One washer is to serve three M16 fastenings in a hand punch press. At the first, a bolt clamps it to the end of a 40 mm stud that turns in the frame and stands 0.2 mm out of an 80 mm boss; it must keep the stud from lifting out. At the second, it lies under a bolt's head on a fixed boss, 56 mm across with a 17.5 mm hole. At the third, a nut clamps it to a shaft's 30 mm shoulder, which has a 1 mm root radius and stands 0.2 mm out of a 37 mm bearing seat; it must keep the shaft from sliding through. Turning is slow and by hand, and side loads are light. With three in each press, 600 a year are needed.

The outside must overlap the largest bore, 40 mm, and still suit the smallest boss, 56 mm. I make it 56 mm. After the edge chamfer it laps the stud's bore by 7.5 mm all round and the bearing seat by 9 mm, so it holds both stud and shaft endways.

The bore is 17.5 mm, the normal clearance for M16. Its edges are chamfered 1 mm, and this matters on the shaft: the root radius is 18 mm across at the shoulder, so a sharp-edged bore would sit on the radius. A 0.5 mm chamfer would open to 18.5 mm and let a centred washer lie flat. But nothing centres it: on the 16 mm thread it can sit 0.75 mm off, and a 0.5 mm chamfer would clear the radius only up to 0.25 mm off, so the washer could ride on the radius and tilt. At 1 mm the chamfers open to 19.5 mm and clear the radius up to the full 0.75 mm off, wherever the washer sits. The outer chamfers are 0.5 mm. Both faces are alike, so it can't be fitted the wrong way round.

It is 6 mm thick, turned and parted off from C45 bar, and blackened.

CAD program (FreeCAD, mm):

```python
"""Stud washer."""

import FreeCAD as App
import Part
from FreeCAD import Vector

CLEAR = {6: 6.6, 8: 9, 10: 11, 12: 13.5, 16: 17.5}  # ISO 273 holes
STUD_PAD_D = 56
STUD_WASHER_T = 6

bore = CLEAR[16]
d = STUD_PAD_D
length = STUD_WASHER_T
lead = 0.5
bore_lead = 1  # clears the shaft's 1 mm root radius, even where the bore touches the thread

piece = Part.makeCylinder(d / 2, length)
piece = piece.cut(Part.makeCylinder(bore / 2, length))
for r, size in ((bore / 2, bore_lead), (d / 2, lead)):
    piece = piece.makeChamfer(size, [e for e in piece.Edges if isinstance(e.Curve, Part.Circle) and abs(e.Curve.Radius - r) < 0.01])

result = piece
Part.show(result)
```
